A scanning lidar sits close under the grey aluminium roof of a small robot, and stray light from that roof can disturb it. We need something between them, 12 a year.

Positions are from the robot's centre, x forward, z up:
1. Roof underside at z 55.8, flat between y ±28.5, front edge at x 114.
2. The roof has M3 clearance holes at (109, ±24.5), and an open slot 18 x 2 mm, lengthwise, centred at (92, 0), which lets daylight in.
3. The lidar's head is 34.5 mm across, centred at (89.5, 0), with its top at z 50.3. It turns inside its own cover and must not be touched.
4. It scans forward and to both sides, so nothing may hang beside the head.
5. Indoor use; the part carries no load.

A flat black plate against the roof does the job. It is 33 x 56 mm, from the roof's front edge back to x 81. That covers the slot, which ends at x 83, and the roof ahead of the scanner. At y ±28 it stays 0.5 mm inside the flat part of the roof.

I cut it by laser from 2 mm acrylic. The colour goes right through, so the edges that face the beam are black too, and there is no coating to chip. Its underside is at z 53.8, 3.5 mm above the lidar's head.

Two 3.4 mm holes match the roof, and screws with nuts hold it. Acrylic can look black to the eye and still reflect or pass infrared, so a sample has to be tested at the lidar's wavelength.

The model, in CadQuery:

```python
"""Lidar shade. A black lining that keeps the roof's reflections out of the lidar.

x and y are the robot's; z 0 is the shade's underside, which lies at z 53.8 on the robot.
"""

import cadquery as cq

CLEAR = {2: 2.2, 2.5: 2.8, 3: 3.4}
ROOF_X = (19, 114)
ROOF_FRONT_SCREWS = [(109, 24.5), (109, -24.5)]
SHADE, SHADE_T = (33, 56), 2

shade = (
    cq.Workplane("XY")
    .center(ROOF_X[1] - SHADE[0] / 2, 0)
    .rect(*SHADE)
    .extrude(SHADE_T)
    .edges("|Z")
    .fillet(2)
)
holes = cq.Workplane("XY").pushPoints(ROOF_FRONT_SCREWS).circle(CLEAR[3] / 2).extrude(SHADE_T)

result = shade.cut(holes)
```
